When a press table comes down, a 30 x 30 mm toothed rack plunges below its frame. A guard tube around the rack keeps feet and tools away. Design the piece that hangs this tube from the frame.

Datum: the rack's vertical axis, at the level of the frame arm's underside.
- The arm is a steel bar 60 mm wide. It covers 40 to 100 mm to one side of the axis and runs on for more than 50 mm both ways.
- The tube is 76 mm outside and 70 mm inside, 535 mm long, about 3 kg, and hangs on the axis.
- The rack passes through at 30 mm/s and must not touch.
- A 200 N push at the tube's lower end, toward or away from the arm, must not bend anything for good.
- 24 pieces a year; indoors, painted.

A flat plate under the arm, with the tube welded beneath it, needs no bracket. It is laser-cut from 8 mm S355, 150 x 100 mm, with one hole.

The hole is 60 mm. The rack measures 42 mm across its corners, so about 9 mm stays free all round. The hole is also smaller than the tube's bore, so the tube's whole end bears on the plate.

From the axis the plate reaches 100 mm toward the arm, covering its full width for welding, and 50 mm the other way, 12 mm past the tube for the fillet weld.

The push sets the thickness: 200 N x 535 mm = 107 Nm on a section 100 x 8 mm gives 100 MPa at the arm's edge.

CAD program (build123d, mm):

```python
"""Guard collar. Its underside lies on z = 0, so the arm's underside is at z = 8; the arm is on the +x side."""

from build123d import *

GUARD_COLLAR = (150, 100, 8)
ON = (Align.CENTER, Align.CENTER, Align.MIN)
X, Y, Z = Vector(1, 0, 0), Vector(0, 1, 0), Vector(0, 0, 1)


def toward(point, way):
    """The place at point whose z axis looks along way."""
    return Location(Plane(point, x_dir=Y if abs(way.X) > 0.9 else X - way * way.X, z_dir=way))


def holes(d, points, way=Z, depth=None):
    """Drills the piece being built along way: right through, or from each point to a depth."""
    with Locations(*[toward(p, way) for p in points]):
        Cylinder(d / 2, depth or 2000, align=ON if depth else Align.CENTER, mode=Mode.SUBTRACT)


def pad(size, *points, mode=Mode.ADD):
    """Adds a block to the piece being built, standing on each point."""
    with Locations(*points):
        Box(*size, align=ON, mode=mode)


with BuildPart() as plate:
    pad(GUARD_COLLAR, ((GUARD_COLLAR[0] - GUARD_COLLAR[1]) / 2, 0, 0))
    holes(60, [(0, 0)])

result = plate.part
```
